Along the foot of a 980 mm wide snow blade, a rubber edge 8 mm thick lies in front of the steel board and has to be held evenly against it by seven M8 bolts, 150 mm apart and centred on the width. The board's lower edge is the datum: the bolts stand 18 mm above it, the rubber reaches 44 mm below it, and upright slots in the rubber run from 13.5 to 34.5 mm above it, so that it can be let down 12 mm as it wears. The blade pushes with 1,300 N and is also dragged backward, over gravel and salted paths, and 400 sets are needed a year.

Bolt heads alone would sink into the rubber and pull through its slots, so a steel strip spreads their grip over the full 980 mm. It is 3 mm S235, laser-cut flat, with seven plain 9 mm holes. Only the rubber needs slots, since the strip stays where it is.

The strip is 46 mm high. Its upper edge lies 37 mm above the datum, which covers the rubber's slots with 2.5 mm to spare and keeps the grip on solid rubber between them.

Its lower edge lies 9 mm below the board's. When the blade is dragged backward the rubber bends forward, and the strip backs it there. The board does the same job when pushing.

Shared among seven bolts, 1,300 N comes to under 190 N each, so clamping evenly matters more than strength. The strip is symmetrical end to end, and is powder coated.

The part in build123d (millimetres):

```python
"""Clamp strip. x = 0 is the board's lower edge, and X points down."""

from build123d import *

PAN = 3
M8_HOLE = 9
BLADE_W = 980
EDGE_SPAN = (-42, 44)
STRIP_W = 46
EDGE_BOLT_UP = 18
EDGE_BOLTS = 7
EDGE_PITCH = 150
EDGE_BOLT_Y = [(k - EDGE_BOLTS // 2) * EDGE_PITCH for k in range(EDGE_BOLTS)]
start = EDGE_SPAN[0] + 5
end = EDGE_SPAN[0] + 5 + STRIP_W
t = PAN
slot = 0

with BuildPart() as strip:
    with BuildSketch():
        with Locations((start, 0)):
            Rectangle(end - start, BLADE_W, align=(Align.MIN, Align.CENTER))
        with Locations(*((-EDGE_BOLT_UP - slot / 2, y) for y in EDGE_BOLT_Y)):
            if slot:
                SlotCenterToCenter(slot, M8_HOLE, mode=Mode.SUBTRACT)
            else:
                Circle(M8_HOLE / 2, mode=Mode.SUBTRACT)
    extrude(amount=t)

result = strip.part
```
